Cables enter a robot's base through a small housing screwed to a flat, machined pad. Water must not get in between the two, even at 1 m depth.

Measured from the centre of the cable hole:
- The pad has a 32 mm hole.
- The housing's flange is 88 x 50 mm. Behind it is a pocket of 64 x 40 mm whose corners are filled.
- Four M4 screws stand at 78 x 38 mm centres. Round each, the flange has a raised land 7.4 mm across and 0.5 mm high.
- Two more lands, 1.7 x 8 mm, lie at the middles of the short edges.
- The lands touch the pad, so the gap is always 0.5 mm.
- The joint is opened rarely. 3,000 seals are needed a year.

The lands fix the gap, so the seal only has to be soft and a little too thick. I die-cut it from closed-cell foam of 0.8 mm. In a gap of 0.5 mm it is squeezed by 37%, whatever the screws are tightened to.

The outline is 84 x 50 mm. It stops 0.3 mm short of the lands on the short edges. The four corners are cut away round the screw lands, since foam trapped on a land would hold the joint open. The screws are then outside the sealed area and need no holes in the foam. Along the long sides a strip 5 mm wide remains between the pocket and the edge.

The middle hole is 36 mm, 2 mm clear of the cable hole all round, so a slightly shifted gasket doesn't rub on the wires.

The model, in FreeCAD:

```python
"""Entry gasket."""

import math
import FreeCAD as App
import Part
from FreeCAD import Vector

FOAM_T = 0.8
ENTRY_LAND = 3.7  # radius of the lands that keep the entry gasket's gap
ENTRY_W = 88
ENTRY_H = 50
ENTRY_HOLE = 32
ENTRY_SCREWS = [(x, y) for x in (-39, 39) for y in (-19, 19)]


def rounded_plate(x, y, width, height, radius):
    """A foam plate centred on x, y, with rounded corners."""
    plate = Part.makeBox(width, height, FOAM_T, Vector(x - width / 2, y - height / 2, 0))
    uprights = [e for e in plate.Edges if abs(e.CenterOfMass.z - FOAM_T / 2) < 1e-6]
    return plate.makeFillet(radius, uprights)


def screw_corners(screws, land):
    """The corners round four screws, which a gasket or a pocket leaves free."""
    size = 2 * land + 10.4
    return [
        rounded_plate(x + math.copysign(5, x), y + math.copysign(5, y), size, size, land)
        for x, y in screws
    ]


gasket = rounded_plate(0, 0, ENTRY_W - 4, ENTRY_H, 4)
gasket = gasket.cut(Part.makeCylinder(ENTRY_HOLE / 2 + 2, FOAM_T))
for corner in screw_corners(ENTRY_SCREWS, ENTRY_LAND):
    gasket = gasket.cut(corner)

result = gasket
Part.show(result)
```
